Cables rise through the middle of a robot's turning base, and gear grease surrounds their passage; something must keep the two apart. Heights are from the underside of the fixed base's deck, where four M8 threads lie on a 106 mm circle and screw heads begin 80 mm from the axis. A gasket, 0.4 mm thick when squeezed, seals there. Above it come the deck's 85.1 mm bore and then a reducer's turning input gear with an 88 mm bore. A lip seal of 85 x 110 x 12 turns with the upper part, from 213 to 225 mm. It goes ±180° at up to 170°/s. The loose cables fill a circle of 73 mm and must not chafe at either end. Yearly need: 1,500.

The seal sets the outside at 85 mm and the cables set the inside, so little is left for the wall. A bore of 76 mm leaves 1.5 mm round the bundle for an edge grommet at each end, and a wall of 4.5 mm. Outside, the tube clears the turning gear by 1.5 mm.

It is turned in C45 from thick tube, flange and all, so there is no weld to leak or distort. The steel can be hardened where the lip runs; the outside is then ground, as a turned surface would wear the lip.

The flange is 122 mm across and 8 mm thick. It covers the M8 circle and stays 19 mm short of the neighbouring screw heads. The whole is 237 mm long, so with flange and gasket below the deck it ends about 3.6 mm above the seal, and the lip runs on full diameter. But the seal is pushed on over this end from above. A 0.5 mm chamfer would leave the tip 84 mm across, 3.5 mm too wide, and could cut or fold the lip. So the end is a smooth cone, from 80.5 mm across at the tip to 85 mm, 4 mm long. It reaches 0.4 mm down into the seal and stops above the lip; at the tip, where the bore has a 0.5 mm chamfer of its own, 1.75 mm of wall is left round the grommet.

CAD program (CadQuery, mm):

```python
"""Cable tube, upright as fitted; z = 0 is the flange's underside, 8.4 mm below that of the deck."""

import cadquery as cq

LEAD_IN = 0.5
CLEARANCE = {4: 4.5, 5: 5.5, 6: 6.6, 8: 9, 10: 11, 12: 13.5, 16: 17.5, 20: 22}
TUBE_FLANGE_D, TUBE_FLANGE_T = 122, 8
TUBE_D, TUBE_BORE, TUBE_LENGTH = 85, 76, 237
SEAL_CONE = (80.5, 4)  # diameter at the tip, and length; smooth, as it opens the seal's lip


def tube_section():
    """The tube's turned steps, with the cone for the seal in place of the top's outer lead-in."""
    flange, outer, inner = TUBE_FLANGE_D / 2, TUBE_D / 2, TUBE_BORE / 2
    tip, long = SEAL_CONE
    return [
        (flange - LEAD_IN, 0),
        (flange, LEAD_IN),
        (flange, TUBE_FLANGE_T - LEAD_IN),
        (flange - LEAD_IN, TUBE_FLANGE_T),
        (outer, TUBE_FLANGE_T),
        (outer, TUBE_LENGTH - long),
        (tip / 2, TUBE_LENGTH),
        (inner + LEAD_IN, TUBE_LENGTH),
        (inner, TUBE_LENGTH - LEAD_IN),
        (inner, LEAD_IN),
        (inner + LEAD_IN, 0),
    ]


def make_cable_tube():
    tube = cq.Workplane("XZ").polyline(tube_section()).close().revolve(360, (0, 0, 0), (0, 1, 0))
    bolt_holes = (
        cq.Workplane("XY")
        .polarArray(53, 45, 360, 4)
        .circle(CLEARANCE[8] / 2)
        .extrude(TUBE_FLANGE_T)
    )
    return tube.cut(bolt_holes)


result = make_cable_tube()
```
